Each toy has a bay for AA cells with one of these at either end of the series, 200,000 a year; it carries 0.55 A, and 1.8 A for a moment, from a cell's pole to a soldered lead. It stands against an end wall 13.9 mm high, and the cell's axis lies 7.2 mm above the bay's 1.2 mm plastic floor, which has a slot 3.14 by 0.65 mm under that axis. At one end it meets a plus pip 5.1 mm across, beside which a plastic rib starts 3.55 mm from the axis at its crest, 3.41 mm at the floor, and stands 0.6 mm proud of the contact to hold off a reversed cell; at the other end it carries a soldered spring 5.5 mm across. The lead is soldered behind the floor, where at the spring's end the gearbox's wall leaves 3.6 mm of room.

One flat blank can serve both ends of the bay, so a single press tool makes all 200,000. I use 0.5 mm mild steel DC01, nickel plated so that it solders well and does not rust. The end wall backs it, so it needs no spring of its own.

- The plate is 6.4 mm wide: enough for the 5.5 mm spring, and clear of the rib by 0.35 mm at its crest and 0.21 mm at the floor.
- It is 12.5 mm high, which covers pip and spring round the 7.2 mm axis and stays below the wall's top. The upper corners are rounded by 1.5 mm.
- A leg 3 mm wide and 4.4 mm long goes through the floor's slot, and 3.2 mm of it is left behind the floor. The lugs and their notches take the first 1.45 mm of that, which leaves 1.75 mm for the lead, 1.15 mm of it at full width before the tip's rounded corners. The tip ends 0.4 mm short of the gearbox, so no solder may build up on it.
- Just behind the floor a lug is staked 0.5 mm out of each edge of the leg. At 4 mm across, it cannot go back through the 3.14 mm slot, so the contact needs no screw or glue.

The model, in CadQuery:

```python
"""End contact."""

import cadquery as cq

WALL = 1.2
CONTACT_T = 0.5
CONTACT_H = 12.5
CONTACT_LEG = 3
CONTACT_TAG = 4.4
CONTACT_W = 6.4


def contact(leg_length):
    """A plate for one cell; y runs up from the bay's floor. Its leg is pushed through the floor, and a lug is staked out of each edge behind it."""
    w, under = CONTACT_LEG / 2, -WALL - 0.05
    plate = (
        cq.Workplane("XY")
        .center(0, CONTACT_H / 2)
        .rect(CONTACT_W, CONTACT_H)
        .extrude(CONTACT_T)
        .edges("|Z and >Y")
        .fillet(1.5)
        .edges("|Z and <Y")
        .fillet(0.6)
    )
    lug = [(w, under), (w + 0.5, under), (w, under - 0.7), (w - 0.5, under - 1.05), (w, under - 1.4)]
    edge = [(w, 0), *lug, (w, -leg_length)]
    leg = (
        cq.Workplane("XY")
        .polyline(edge + [(-x, y) for x, y in reversed(edge)])
        .close()
        .extrude(CONTACT_T)
        .edges("|Z and <Y")
        .fillet(0.6)
    )
    return plate.union(leg)


result = contact(CONTACT_TAG)
```
